Pushing a button on the left leg of a walking trainer has to draw a locking pin out of a tube, so that a therapist can change the leg's length by hand. This is the lever in between; with two in a machine, 200 a year are needed. Its pivot, the datum, is a 6 mm shoulder screw with 12 mm between lug and head. The pin has a neck 3.6 mm across and 7.1 mm long, 42 mm below the pivot, and must move back 4 mm. A 6 mm spring pushes backward with about 25 N, 26 mm above. The axes of pin and spring lie 6 mm over the pivot lug's face. A fixed stop, 0.8 mm ahead of the pivot and 39 mm above, ends the lever's swing. The button has a slot 16 × 4 mm and 5.5 mm deep, 31 mm above and 9 mm behind, with its underside 22.6 mm over the pivot lug's face. A cover wall stands 12 mm behind the pivot.

Forces are small here: a push of 30 N at the button, less the spring's share, leaves (30 × 31 − 25 × 26) / 42 = 7 N to draw the pin. So I use 6061-T6 and let the fits set the shape.

The body is 11.8 mm thick, which leaves 0.2 mm under the screw's head. Its lower arm ends in a rounded nose, 6.8 mm wide, that sits in the pin's neck. A 4.2 mm slot makes it a fork, so the pin can move straight while the lever turns. A swing of 5.5 degrees, up to the stop, moves the nose 42 × sin 5.5° = 4.0 mm, and the button 3 mm. The nose has 0.15 mm of play on each side in the neck, so the pin moves 3.9 mm. That is 0.1 mm short of the 4 mm, but it still draws the pin clear, which reaches 3.5 mm into the tube, or 3.6 mm with the tube's own play. To give the full 4 mm, the upper arm's front must be cut back 0.2 mm at the tip, where it meets the stop: the lever then swings 5.8 degrees, and the pin moves 42 × sin 5.8° − 0.15 = 4.1 mm.

The upper arm has a 3 mm deep seat for the spring and a flat stem, 15.9 × 3.9 mm, that rises into the button. Its back stays 1 mm off the cover. Profile, stem and pivot hole are cut lying flat; fork and spring seat follow from the inner side.

The part in FreeCAD (millimetres):

```python
"""Lock lever left. The pivot's axis is X = Y = 0, and its lug's face lies at Z = 26; X runs backward and Y up the leg."""

import math
import FreeCAD as App
import Part
from FreeCAD import Vector

LOCK_Y = -192
LOCK_Z = 32
LEVER_X = 33
LEVER_Y = -150
LEVER_Z = 26
LEVER_T = 12
LEVER_TAIL = 40
LOCK_SPRING_Y = -124
LOCK_SPRING_X = 23
LOCK_SPRING_L = 16
LOCK_SPRING_D = 6
BUTTON_X = 42
STEM_Y = -119
STEM_SIZE = (4, 16)
BUTTON_GAP = 0.6
STEM_DEPTH = 5.5
FIN_TOP = 48
DOWN = Vector(0, 0, -1)


def outline(*corners):
    """A face inside corners (x, y) or (x, y, radius)."""
    points, edges, last = [Vector(c[0], c[1], 0) for c in corners], [], None
    for k, (point, corner) in enumerate(zip(points, corners)):
        enter = leave = point
        if len(corner) > 2:
            back = (points[k - 1] - point).normalize()
            on = (points[(k + 1) % len(points)] - point).normalize()
            half = back.getAngle(on) / 2
            enter, leave = (point + way * (corner[2] / math.tan(half)) for way in (back, on))
        if last is None:
            first = enter
        else:
            edges.append(Part.LineSegment(last, enter).toShape())
        if len(corner) > 2:
            middle = point + (back + on).normalize() * (corner[2] * (1 / math.sin(half) - 1))
            edges.append(Part.Arc(enter, middle, leave).toShape())
        last = leave
    edges.append(Part.LineSegment(last, first).toShape())
    return Part.Face(Part.Wire(edges))


def pad(face, start, end):
    """Extrudes a face between two heights."""
    return face.translated(Vector(0, 0, start)).extrude(Vector(0, 0, end - start))


def slot(x, y, length, width):
    """A face with round ends, its length along Y."""
    r, h = width / 2, (length - width) / 2
    return Part.Face(Part.Wire([
        Part.LineSegment(Vector(x + r, y - h, 0), Vector(x + r, y + h, 0)).toShape(),
        Part.Arc(Vector(x + r, y + h, 0), Vector(x, y + h + r, 0), Vector(x - r, y + h, 0)).toShape(),
        Part.LineSegment(Vector(x - r, y + h, 0), Vector(x - r, y - h, 0)).toShape(),
        Part.Arc(Vector(x - r, y - h, 0), Vector(x, y - h - r, 0), Vector(x + r, y - h, 0)).toShape(),
    ]))


def make_lock_lever_left():
    nose, low, high = LOCK_Y - LEVER_Y, LEVER_Z + 0.1, LEVER_Z + LEVER_T - 0.1
    back, tip = BUTTON_X + STEM_SIZE[0] / 2 - LEVER_X, LEVER_TAIL
    leg = outline((3, tip, 1), (3, 13, 6), (-6, 4, 6), (-6, -6, 6), (-2, nose + 4, 6), (-2, nose), (2, nose), (2, nose + 4, 6), (back, 6, 20), (back, tip, 1))
    head = outline((-2, nose + 7), (-2, nose + 3.6, 2.2), (-3.4, nose + 1, 3), (-3.4, nose - 3.4, 3.3), (3.4, nose - 3.4, 3.3), (3.4, nose + 1, 3), (2, nose + 3.6, 2.2), (2, nose + 7))
    lever = pad(leg, low, high).fuse(pad(head, low, high)).removeSplitter()
    fin = slot(BUTTON_X - LEVER_X, STEM_Y - LEVER_Y, STEM_SIZE[1] - 0.1, STEM_SIZE[0] - 0.1)
    lever = lever.fuse(pad(fin, high, FIN_TOP + BUTTON_GAP + STEM_DEPTH)).removeSplitter()

    # fork round the pin's neck
    fork = Part.makeBox(16, 15, 4.2, Vector(-8, nose - 10, LOCK_Z - 2.1))
    fork = fork.makeFillet(2, [e for e in fork.Edges if e.Length > 15.5 and e.CenterOfMass.y > nose + 4.9])
    lever = lever.cut(fork)

    mouth = Vector(0, 0, high)
    lever = lever.cut(Part.makeCylinder(3, LEVER_T, mouth, DOWN))
    lever = lever.cut(Part.makeCone(3.3, 3, 0.3, mouth, DOWN))
    lever = lever.cut(Part.makeCylinder(
        (LOCK_SPRING_D + 0.6) / 2,
        LOCK_SPRING_X + LOCK_SPRING_L - LEVER_X - 3,
        Vector(3, LOCK_SPRING_Y - LEVER_Y, LOCK_Z),
        Vector(1, 0, 0),
    ))
    return lever.removeSplitter()


result = make_lock_lever_left()
Part.show(result)
```
